- Foot of the guard on a left-hand upright trimming knife. It covers the knife's lower end on the plant side and takes the knocks from soil and stones.
- Datum: the lower end of the knife's toothed bar, on the knife's middle line, which lies 35 mm in from the bar's back edge. The bar is 6 mm thick; this part lies on its plant-side face. Tooth roots are 76 mm to one side, and the teeth must stay open.
- The bar has two 6.6 mm holes, 15 and 50 mm up and 10 mm toward the teeth, each sunk to 10 mm on this face.
- Above, a 2 mm guard sheet begins 75 mm up on the same face, its trailing edge 54 mm from the middle line. From 152 mm up it has a trailing flange 32 mm wide, which starts 60 mm from the middle line, away from the teeth, and is splayed 50° away from the plant. Below that height this part must continue the flange.
- Nothing may catch shoots on the plant side.
- 20 a year.

This end meets the ground, so I make it a separate piece that can be replaced without the long guard. It is 3 mm mild steel, thicker than the 2 mm sheet above, laser-cut, folded once and painted.

The flat is 120 mm wide and stops 16 mm behind the tooth roots, so shoots reach the teeth first. It begins 5 mm below the bar's end and runs up to 74 mm, leaving a 1 mm seam to the guard. Below the bar it narrows to a rounded toe about 22 mm long, which slides over clods rather than digging in.

The trailing edge is folded 50° away from the plant like the guard's flange, and this flange ends with the flat at 74 mm. A tongue of it, carried on up to 150 mm beside the guard sheet, would leave a slot 11 mm wide and 75 mm long between the sheet's edge and the tongue, and shoots can catch in it. So I ask the guard's designer to carry the guard's own flange 77 mm further down, from 152 to 75 mm. This part continues it from there, across the same 1 mm seam. It must be fitted only with that longer flange: under the shorter one, 78 mm of the trailing edge would have no flange at all.

The plant side has no holes or screw heads. Two studs welded to the back pass through the bar, and the sunk holes make room for their weld collars.

The model, in FreeCAD:

```python
"""Left guard shoe.

x runs up the bar, whose lower end is at x = -1580; y = 0 is the knife's middle line, and the teeth point to -y.
The bar's plant-side face is z = 0, and the plant is toward -z.
"""

import math
import FreeCAD as App
import Part
from FreeCAD import Vector

GUARD_EDGE = 60
GUARD_FLANGE = 32
GUARD_SPLAY = 50
GUARD_ZS = (-1505, -865)
SHOE_T, SHOE_ZS = 3, (-1610, GUARD_ZS[0] - 1)  # up to the seam, to which the guard's own flange must be carried down
FIRST_TOOTH = -1555


def sin(angle):
    return math.sin(math.radians(angle))


def cos(angle):
    return math.cos(math.radians(angle))


def mirrored(original):
    """The other hand of a piece."""
    return original.mirror(Vector(0, 0, 0), Vector(0, 1, 0))


COMB_ENDS = (FIRST_TOOTH - 25, GUARD_ZS[1] - 5)


def guard_section(x, t):
    """The section of a guard at x, whose trailing flange is splayed away from the plant."""
    normal = Vector(0, -sin(GUARD_SPLAY), -cos(GUARD_SPLAY))
    edge = Vector(x, -GUARD_EDGE - GUARD_FLANGE * cos(GUARD_SPLAY), -t / 2 + GUARD_FLANGE * sin(GUARD_SPLAY))
    inner_end, outer_end = edge - normal * (t / 2), edge + normal * (t / 2)

    # the fold has the inside radius t
    fold_y = -GUARD_EDGE + 1.5 * t * math.tan(math.radians(GUARD_SPLAY / 2))

    def on_fold(radius, angle):
        return Vector(x, fold_y - radius * sin(angle), t - radius * cos(angle))

    inner = [on_fold(t, a) for a in (0, GUARD_SPLAY / 2, GUARD_SPLAY)]
    outer = [on_fold(2 * t, a) for a in (GUARD_SPLAY, GUARD_SPLAY / 2, 0)]
    top, bottom = Vector(x, GUARD_EDGE, 0), Vector(x, GUARD_EDGE, -t)
    return Part.Face(Part.Wire([
        Part.LineSegment(top, inner[0]).toShape(),
        Part.Arc(*inner).toShape(),
        Part.LineSegment(inner[2], inner_end).toShape(),
        Part.LineSegment(inner_end, outer_end).toShape(),
        Part.LineSegment(outer_end, outer[0]).toShape(),
        Part.Arc(*outer).toShape(),
        Part.LineSegment(outer[2], bottom).toShape(),
        Part.LineSegment(bottom, top).toShape(),
    ]))


def make_right_guard_shoe():
    (tip, seam), heel = SHOE_ZS, COMB_ENDS[0] - 5
    guard = guard_section(heel, SHOE_T).extrude(Vector(seam - heel, 0, 0))

    corners = [Vector(heel, 8 - GUARD_EDGE, 0), Vector(tip, 0, 0), Vector(heel, GUARD_EDGE, 0)]
    nose = Part.Face(Part.makePolygon(corners + corners[:1])).extrude(Vector(0, 0, -SHOE_T))
    nose = nose.makeFillet(30, [e for e in nose.Edges if e.CenterOfMass.x < tip + 1])
    return guard.fuse(nose).removeSplitter()


def make_left_guard_shoe():
    return mirrored(make_right_guard_shoe())


result = make_left_guard_shoe()
Part.show(result)
```
